- Keeps water out of the joint between a motor housing's flat top and the hollow pedestal of its power socket.
- The pedestal's foot is 37.5 mm square with 4 mm corners. Its walls are 2.2 mm thick, round a cross-shaped room 33.1 mm long with arms 20.4 mm wide.
- Four metal feet, 5.8 mm across, in a 27 mm square, hold the joint 0.8 mm open.
- From the centre, x across and y rearward, these must stay free: leads within x ±8.3, y 7.5 to 15.5, a space with 2 mm corners; an earth boss, 11.7 mm across at its rounded foot, at x 9.5, y -2.5.
- Hosing and short immersion; the housing reaches about 105 °C.
- One for each motor, 10,000 a year.

The joint is flat and its gap is fixed by metal, so a sheet gasket is enough: 1 mm NBR, cut with a steel-rule die. In the 0.8 mm gap it is squeezed by 0.2 mm, or 20%, however hard the screws are pulled.

The outline follows the foot. The window is a cross 31.5 mm long with arms 17.4 mm wide, so the rubber is 3 mm wide under the 2.2 mm walls. If it lies 0.2 mm off, which is all that the feet allow, 2 mm of the wall's width still bears on it. The leads pass with 0.4 mm to spare at the sides and 0.25 mm at the rear, and the earth boss's foot with 0.3 mm.

The four holes are 6.2 mm, 0.2 mm clear of the feet all round, so the feet locate the gasket while the pedestal is set down. 105 °C is near the limit for NBR, so its ageing needs a test.

The part in CadQuery (millimetres):

```python
"""Pedestal gasket."""

import cadquery as cq

GASKET_T = 1
PEDESTAL_W = 37.5
PEDESTAL_R = 4
POWER_SCREWS = 27
PEDESTAL_ARM = 20.4
FOOT_HOLE = 6.2


def square(pitch):
    return [(x * pitch / 2, y * pitch / 2) for x, y in ((1, 1), (-1, 1), (-1, -1), (1, -1))]


def rounded_square(width, radius):
    return cq.Workplane("XY").rect(width, width).extrude(GASKET_T).edges("|Z").fillet(radius)


def cross(width, arm, radius):
    """A square room whose corners are left standing for screws."""
    return (
        cq.Workplane("XY")
        .rect(width, arm)
        .extrude(GASKET_T)
        .union(cq.Workplane("XY").rect(arm, width).extrude(GASKET_T))
        .edges("|Z")
        .fillet(radius)
    )


PEDESTAL_WINDOW = (PEDESTAL_W - 6, PEDESTAL_ARM - 3, 2)

gasket = (
    rounded_square(PEDESTAL_W, PEDESTAL_R)
    .cut(cross(*PEDESTAL_WINDOW))
    .faces(">Z")
    .workplane(origin=(0, 0, GASKET_T))
    .pushPoints(square(POWER_SCREWS))
    .hole(FOOT_HOLE)
)

result = gasket
```
